Design the upper half of the evaporator that cools a centrifuge's steel bowl from outside. The bowl is upright and 472.4 mm across outside. Sizes are from its axis (x, y) and from the floor (z).

- The lower half ends at x 0, y −240.25, z 495, heading toward +x and rising 22 mm a turn. The joint is a nipple 5.8 mm across, pushed 6 mm into each half.
- The outlet goes down through a 16 mm hole in a deck at x −70, y 240.25, z 290 to 294. It ends 10 mm deep in a pipe of 8.1 mm bore whose mouth is at z 242.
- Cover the wall up to about z 575, in good thermal contact. The bowl flares out above z 582.
- Everything stays within radius 257 and is foamed in afterwards, so there can be no joint other than those two.
- Propane, tested at 25 bar. 200 a year.

Both joints fix the tube: 8 mm outside for the pipe and 6 mm inside for the nipple. I use copper, which conducts well, solders to the bowl and brazes to the pipe. At 25 bar the 1 mm wall sees 2.5 × 6 / 2 = 7.5 MPa.

One length is bent into three and a half turns and the outlet, so the nipple is the only joint of this half under the foam. The turns have a centre radius of 240.25 mm, which leaves 0.05 mm to the bowl for solder. I keep the lower half's 22 mm pitch. The coil then climbs from z 495 to 572 and lays 3.5 × 2π × 240 mm = 5.3 m of tube on the wall.

At the top the tube leaves straight along the tangent and turns down in a 26 mm bend, just over three diameters. The outlet passes 2 mm outside the turns below it and reaches radius 254, inside the foam's limit.

CAD program (build123d, mm):

```python
"""Upper coil."""

from build123d import *

BOWL_R = 235
BOWL_T = 1.2
COIL_D, COIL_WALL, COIL_Z, COIL_PITCH, COIL_TURNS = 8, 1, 418, 22, 7
COIL_R = BOWL_R + BOWL_T + COIL_D / 2 + 0.05
COIL_BEND_R, COIL_IN_X, COIL_OUT_X, COIL_END_Z = 26, 40, -70, 232
CUT = Mode.SUBTRACT


def coil_tails():
    """Corners of the inlet and of the outlet, each from its free end."""
    top = COIL_Z + COIL_PITCH * COIL_TURNS
    return ([(COIL_IN_X, COIL_R, COIL_END_Z), (COIL_IN_X, COIL_R, COIL_Z), (0, COIL_R, COIL_Z)],
            [(COIL_OUT_X, COIL_R, COIL_END_Z), (COIL_OUT_X, COIL_R, top), (0, COIL_R, top)])


upper = True

tail = coil_tails()[upper]
with BuildPart() as coil:
    with BuildLine() as path:
        FilletPolyline(*tail, radius=COIL_BEND_R)
        start, half_turn = Location((0, 0, tail[-1][2]), (0, 180 * upper, 0)), Edge.make_helix(COIL_PITCH, COIL_PITCH / 2, COIL_R)
        add([start * Location((0, 0, k * COIL_PITCH / 2), (0, 0, 90 + 180 * k)) * half_turn for k in range(COIL_TURNS)])
    with BuildSketch(Plane(origin=tail[0], z_dir=(0, 0, 1))):
        Circle(COIL_D / 2)
        Circle(COIL_D / 2 - COIL_WALL, mode=CUT)
    sweep(path=path.wire())

result = coil.part
```
